A tabletop foosball game needs the upright wall that closes each end of the pitch and holds the goal: 100,000 a year. Heights are from the table. The wall spans 286 mm between the side panels, from 5 mm up to a 96 mm high top board, which it meets at a right angle in a clean corner on the pitch side. The pitch is a 3 mm board with its underside at 32 mm; its end runs 2.5 mm past the wall's pitch-side face and has to be carried there, with 0.5 mm to spare. A 27 mm ball must pass easily through a central goal, into a trough whose mouth reaches at least 39 mm to each side and 74 mm high. Hidden blocks 22 mm wide back the wall at both ends. It takes only knocks from the ball, indoors, and is wiped with a damp cloth.

The wall carries little, so 6 mm MDF is enough, and its decor foil gives the wiped face without painting. It is sawn to width, then routed from the pitch side.

The top edge is mitred at 45 degrees, so the foil runs to the corner and no raw edge shows. The pitch-side face is therefore 91 mm high and the back 85 mm.

The goal is 76 mm wide and runs from 32 to 74 mm. Above the pitch surface at 35 mm that leaves 39 mm, 12 mm more than the ball. Its corners have a 5 mm radius, which a router cutter can follow, and its cut edge is painted.

A groove 3.4 mm high and 3 mm deep runs the full width for the pitch. It gives the 3 mm board 0.4 mm of play in height and the asked 0.5 mm at its end, and leaves 3 mm of wall behind it.

The part in CadQuery (millimetres):

```python
"""Goal wall, laid on its back: y is the height above the table, and the pitch-side face is at z = 6."""

from math import radians, tan
import cadquery as cq

WIDTH = 310
SIDE_T = 12
INNER = WIDTH - 2 * SIDE_T
FIELD_Z = 32
GROOVE_W = 3.4
WALL_GROOVE = 3
END_TOP = 96
GOAL_W, GOAL_TOP, GOAL_R = 76, 74, 5
END_BOTTOM = 5
WALL_T = 6
FRONT_MITRE = 45
GOAL_STRIP = (END_BOTTOM, END_TOP - WALL_T, WALL_T, 0, -FRONT_MITRE)  # from, to, thickness, and the mitre at each edge
ON_BASE = (True, False, False)


def mitred_strip(start, end, thickness, start_mitre, end_mitre):
    """A strip that spans the frame along x; start and end lie along y on its face at z = 0."""
    return (
        cq.Workplane("YZ")
        .polyline([
            (start, 0),
            (end, 0),
            (end - thickness * tan(radians(end_mitre)), thickness),
            (start + thickness * tan(radians(start_mitre)), thickness),
        ])
        .close()
        .extrude(INNER / 2, both=True)
    )


goal = (
    cq.Workplane("XY", origin=(0, FIELD_Z, 0))
    .box(GOAL_W, GOAL_TOP - FIELD_Z, WALL_T, centered=ON_BASE)
    .edges("|Z")
    .fillet(GOAL_R)
)
groove = (
    cq.Workplane("XY", origin=(0, FIELD_Z, WALL_T - WALL_GROOVE))
    .box(INNER, GROOVE_W, WALL_GROOVE, centered=ON_BASE)
)

wall = mitred_strip(*GOAL_STRIP).cut(goal).cut(groove)

result = wall
```
